- Cylinder for a 38 mm two-stroke, 2.9 kW at 11,500 rpm. Heights are above the crank's axis, sides seen from behind.
- Crankcase: deck at 30 mm with a 0.5 mm gasket, 52 mm mouth, four M4 screws on a 47 mm square.
- Piston crown: travels from 53 to 83 mm.
- Exhaust flange: 28.5 mm right of the bore's axis, centred at 58.5 mm, opening 22 x 11 mm, two M4 screws 30 mm apart.
- Intake flange: at the rear, 28.5 mm out, centred at 46 mm, opening 19 x 17 mm. M4 screws 15 mm right, 5 mm up and 15 mm left, 5 mm down; 2 mm pulse hole 4 mm right, 11.5 mm down.
- Water jacket: a cup of 56.1 mm bore from 66.3 to 112 mm, held by three M3 screws on a 26.5 mm circle.
- Spark plug: M10 x 1, reach 9.5 mm.
- 60 a year.

A separate head would put a gasket between fire and coolant. I make barrel and head in one piece, turned and milled from 6061, which conducts heat well and needs no casting tool.

Aluminium is too soft for a piston ring, so the bore is ground to 38.12 mm, plated with nickel and silicon carbide, and honed to 38.00.

Inside the jacket the barrel's wall is 3 mm, with 6 mm of water round it. An O-ring in a groove below the water closes the cup's lower end. A second, 33 x 1.5 mm, lies in a 1.15 mm step round the head's top and keeps the water from the plug and the three screws. The combustion chamber leaves 0.8 mm over the crown at its edge.

The exhaust opens at 64 mm and the two transfer passages at 59.5 mm, so pressure falls before fresh charge enters. The passages flank the exhaust and aim away from it. Port edges that the ring crosses are chamfered 0.4 mm.

The lower block is 57 mm square, which gives flat flange faces. Its corners are cut back over a 6 mm flange for the base screws.

CAD program (build123d, mm):

```python
"""Cylinder."""

import math
from functools import cache
from build123d import *

PITCH = {2: 0.4, 2.5: 0.45, 3: 0.5, 4: 0.7, 5: 0.8, 6: 1.0}
CLEAR = {2: 2.4, 2.5: 2.9, 3: 3.4, 4: 4.5, 5: 5.5, 6: 6.6}


def mirrored(x, y, at=(0, 0)):
    return [(at[0] + sx * x, at[1] + sy * y) for sx, sy in ((1, 1), (-1, 1), (-1, -1), (1, -1))]


def polar(radius, angle):
    return radius * math.cos(math.radians(angle)), radius * math.sin(math.radians(angle))


def circle_of(radius, count, start=0):
    return [polar(radius, start + 360 * k / count) for k in range(count)]


BORE = 38
CASE_DECK = 30
BASE_BOLT = 23.5
GASKET_T, BLOCK_HALF, BLOCK_TOP, BLOCK_FLANGE, NOTCH_R = 0.5, 28.5, 66, 36.5, 4.25
BLOCK_LOW = CASE_DECK + GASKET_T
BORE_TOP = 83.8
CHAMBER_TOP = 89.8
PLUG_SEAT = 99.3
HEAD_TOP = 112
PLATING = 0.06
PORT_EDGE = 0.4
BORE_R = BORE / 2 + PLATING
BARREL_GROOVE = (26.85, 68, 70)  # for the jacket's lower O-ring: radius, from, to
CYLINDER = [(BORE_R, 27, 1), (25.95, 27, 0.5), (25.95, BLOCK_LOW), (39, BLOCK_LOW), (39, BLOCK_TOP), (28, BLOCK_TOP), (28, BARREL_GROOVE[1]), BARREL_GROOVE[:2], BARREL_GROOVE[::2],
            (28, BARREL_GROOVE[2]), (28, 72, 0.5), (22, 72), (22, 91, 1.5), (18.5, 91), (18.5, HEAD_TOP - 1.15), (16.5, HEAD_TOP - 1.15), (16.5, HEAD_TOP), (10, HEAD_TOP, 0.3), (10, PLUG_SEAT),
            (5, PLUG_SEAT), (5, CHAMBER_TOP), (9, CHAMBER_TOP), (13, BORE_TOP), (BORE_R, BORE_TOP)]
TRANSFER_AIM, TRANSFER_ANGLE, TRANSFER_W, TRANSFER_R, TRANSFER_CORNER, TRANSFER_TOP = 10, 118, 16, 24.9, 4.2, 59.5
EXHAUST_Z, EXHAUST_PORT, EXHAUST_DEPTH, EXHAUST_BOLT, EXHAUST_TAP = 58.5, (22, 11, 3.5), 14, 15, 11
INTAKE_Z, INTAKE_PORT, INTAKE_DEPTH, INTAKE_BOLTS, INTAKE_TAP = 46, (19, 17, 3.2), 8, [(15, 5), (-15, -5)], 8  # a reed valve feeds the crankcase through the rear flute
PULSE_AT, PULSE_D, PULSE_DEPTH = (4, -11.5), 2, 6  # crankcase pressure works the carburettor's fuel pump
JACKET_HOLES = circle_of(13.25, 3, 90)
UP, DOWN = (Align.CENTER, Align.CENTER, Align.MIN), (Align.CENTER, Align.CENTER, Align.MAX)


def chamfered(profile):
    """A turned profile's corner points, with its chamfers."""
    points = []
    for k, (r, z, *edge) in enumerate(profile):
        if not edge:
            points.append((r, z))
            continue
        for other in (profile[k - 1], profile[(k + 1) % len(profile)]):
            share = edge[0] / math.hypot(other[0] - r, other[1] - z)
            points.append((r + (other[0] - r) * share, z + (other[1] - z) * share))
    return points


def turn(profile, plane=Plane.XY, mode=Mode.ADD):
    """Revolves a profile about the plane's normal."""
    with BuildSketch(Plane(plane.origin, plane.x_dir, -plane.y_dir)) as section:
        Polygon(*chamfered(profile), align=None)
    revolve(section.sketch, Axis(plane.origin, plane.z_dir), mode=mode)


def rod(d, length, plane=Plane.XY, at=((0, 0),), mode=Mode.ADD):
    """Cylinders that stand on a plane; a negative length goes into it."""
    with Locations(*[plane * Pos(*p) for p in at]):
        Cylinder(d / 2, abs(length), align=UP if length > 0 else DOWN, mode=mode)


def drill(d, depth, plane, at=((0, 0),)):
    rod(d, -depth, plane, at, Mode.SUBTRACT)


def tap(d, depth, plane, at=((0, 0),)):
    """Blind tapped holes: the thread, and the core drilled on for three pitches."""
    drill(d, depth, plane, at)
    drill(round(d - PITCH[d], 2), depth + 3 * PITCH[d], plane, at)


def level(z):
    return Plane.XY.offset(z)


EXHAUST_FACE = Plane((-BLOCK_HALF, 0, EXHAUST_Z), (0, -1, 0), (-1, 0, 0))
INTAKE_FACE = Plane((0, BLOCK_HALF, INTAKE_Z), (-1, 0, 0), (0, 1, 0))
BASE_BOLTS, EXHAUST_BOLTS = mirrored(BASE_BOLT, BASE_BOLT), [(-EXHAUST_BOLT, 0), (EXHAUST_BOLT, 0)]


def transfer_flutes():
    with BuildSketch() as flutes:
        with Locations(Pos(TRANSFER_AIM, 0) * Rot(0, 0, TRANSFER_ANGLE) * Pos(TRANSFER_W / 2, 0)):
            Rectangle(BORE, TRANSFER_W, align=(Align.MIN, Align.CENTER))
        Circle(TRANSFER_R, mode=Mode.INTERSECT)
        fillet([v for v in flutes.vertices() if math.hypot(v.X, v.Y) > BORE / 2], TRANSFER_CORNER)
        mirror(about=Plane.XZ)
    return flutes.sketch


@cache
def make_cylinder():
    with BuildPart() as cylinder:
        turn(CYLINDER)
        with BuildSketch(level(BLOCK_LOW)):
            Circle(BORE + 2)
            RectangleRounded(2 * BLOCK_HALF, 2 * BLOCK_HALF, NOTCH_R, mode=Mode.SUBTRACT)
        extrude(amount=BLOCK_TOP - BLOCK_LOW, mode=Mode.SUBTRACT)
        with BuildSketch(level(BLOCK_FLANGE)):
            with Locations(*mirrored(BASE_BOLT + NOTCH_R, BASE_BOLT + NOTCH_R)):
                RectangleRounded(4 * NOTCH_R, 4 * NOTCH_R, NOTCH_R)  # room for the base screws
        extrude(amount=BLOCK_TOP - BLOCK_FLANGE, mode=Mode.SUBTRACT)
        drill(CLEAR[4], BLOCK_FLANGE - BLOCK_LOW, level(BLOCK_FLANGE), BASE_BOLTS)
        extrude(transfer_flutes(), TRANSFER_TOP, dir=(0, 0, 1), mode=Mode.SUBTRACT)
        for face, port, depth in ((EXHAUST_FACE, EXHAUST_PORT, EXHAUST_DEPTH), (INTAKE_FACE, INTAKE_PORT, INTAKE_DEPTH)):
            with BuildSketch(face):
                RectangleRounded(*port)
            extrude(amount=-depth, mode=Mode.SUBTRACT)
        in_bore = [e for e in cylinder.edges() if all(abs(math.hypot((e @ t).X, (e @ t).Y) - BORE_R) < 0.001 for t in (0, 0.5, 1))]
        chamfer([e for e in in_bore if abs(e.center().Z - EXHAUST_Z) < EXHAUST_PORT[1]], PORT_EDGE)  # round the exhaust, and along the flutes' roofs
        drill(PULSE_D, PULSE_DEPTH, INTAKE_FACE, [PULSE_AT])
        tap(4, EXHAUST_TAP, EXHAUST_FACE, EXHAUST_BOLTS)
        tap(4, INTAKE_TAP, INTAKE_FACE, INTAKE_BOLTS)
        tap(3, 7, level(HEAD_TOP), JACKET_HOLES)
    return cylinder.part


result = make_cylinder()
```
